- Removable lower panel in the rear end wall of an outdoor generator set. It lets in 3.6 m³/s of cooling air.
- Datum: centre line and lower joint. The opening is 1,400 mm wide, and the next panel's joint lies at 845 mm. The outside should be flush with the 2 mm corner sheets.
- M8 threads lie behind it at 685 mm each side, at heights of 50, 422.5 and 795 mm, and at 0 and 645 mm each side, at 13 mm.
- A rail for the next panel is welded behind the upper edge.
- Three rain hoods hang behind it, each taking in air over 1,096 mm of width and 145 mm of height, from 94, 352 and 610 mm upward. Each has a web on the centre line.
- Rivets of 5 mm hold each hood. From its lower air edge they lie at -19 mm (0 and 475 mm each side) and at 50 and 175 mm (566 mm each side).
- 150 a year.

This panel has to be mostly holes where the hoods stand and plain sheet elsewhere. It is a flat laser-cut blank, 1,398 × 843 × 2 mm, which leaves 1 mm at each joint. Its thickness equals that of the corner sheets, so the outside is flush.

Each hood gets two fields of 13 × 6 holes, 35 × 20 mm, with 5 mm of steel between holes. That makes 468 holes with 0.328 m² of free area, and 3.6 / 0.328 gives 11 m/s. The two fields of a row stand 45 mm apart, so the hood's middle web meets solid sheet and covers no hole.

Nine 9 mm holes take the M8 screws: three up each side and three along the bottom. The upper edge needs none, because the rail welded behind it stiffens it. Each hood has seven rivet holes of 5.2 mm, all outside the air fields. The panel is powder coated after the rail is welded on.

The part in CadQuery (millimetres):

```python
"""Lower intake panel."""

import cadquery as cq

WIDTH = 1500
HALF = WIDTH / 2
CLEAR = {4: 4.5, 5: 5.5, 6: 6.6, 8: 9, 10: 11, 12: 13.5, 16: 18}  # clearance hole for each thread
SHEET = 2
RETURN = 50
END_HALF, SEAM = HALF - RETURN, 1
END_PANEL_H = 845
END_SCREW_Y, END_SCREW_Z = 685, (50, END_PANEL_H / 2, END_PANEL_H - 50)
END_ROW_Y, END_ROW_Z = (-645, 0, 645), 13
GRILLE_HOLE, GRILLE_PITCH, GRILLE_COUNT, GRILLE_GAP = (35, 20), (40, 25), (13, 6), 45
GRILLE_W, GRILLE_H = ((n - 1) * pitch + hole for n, pitch, hole in zip(GRILLE_COUNT, GRILLE_PITCH, GRILLE_HOLE))
GRILLE_Z = ((94, 352, 610), (150, 460))  # lower edges, on the lower and on the upper panel
RIVET_D, CHEEK_RIVET_Y, CHEEK_RIVET_Z = 5, 566, (50, 175)
HOOD_RIVET_Y, HOOD_RIVET_Z = (-475, 0, 475), -19


def both(half, middle=0):
    return (middle - half, middle + half)


def grid(us, vs):
    return [(u, v) for u in us for v in vs]


def row(count, pitch, middle=0):
    return [middle + (k - (count - 1) / 2) * pitch for k in range(count)]


END_SCREWS = grid(both(END_SCREW_Y), END_SCREW_Z) + grid(END_ROW_Y, [END_ROW_Z])
HOOD_RIVETS = grid(both(CHEEK_RIVET_Y), CHEEK_RIVET_Z) + grid(HOOD_RIVET_Y, [HOOD_RIVET_Z])
RIVET_HOLE = RIVET_D + 0.2

grilles = GRILLE_Z[0]

columns = [y for middle in both((GRILLE_W + GRILLE_GAP) / 2) for y in row(GRILLE_COUNT[0], GRILLE_PITCH[0], middle)]
rows = [z for low in grilles for z in row(GRILLE_COUNT[1], GRILLE_PITCH[1], low + GRILLE_H / 2)]

result = (
    cq.Workplane("YZ")
    .moveTo(0, END_PANEL_H / 2)
    .rect(2 * (END_HALF - SEAM), END_PANEL_H - 2 * SEAM)
    .pushPoints(END_SCREWS)
    .circle(CLEAR[8] / 2)
    .pushPoints([(y, low + z) for low in grilles for y, z in HOOD_RIVETS])
    .circle(RIVET_HOLE / 2)
    .pushPoints(grid(columns, rows))
    .rect(*GRILLE_HOLE)
    .extrude(SHEET)
)
```
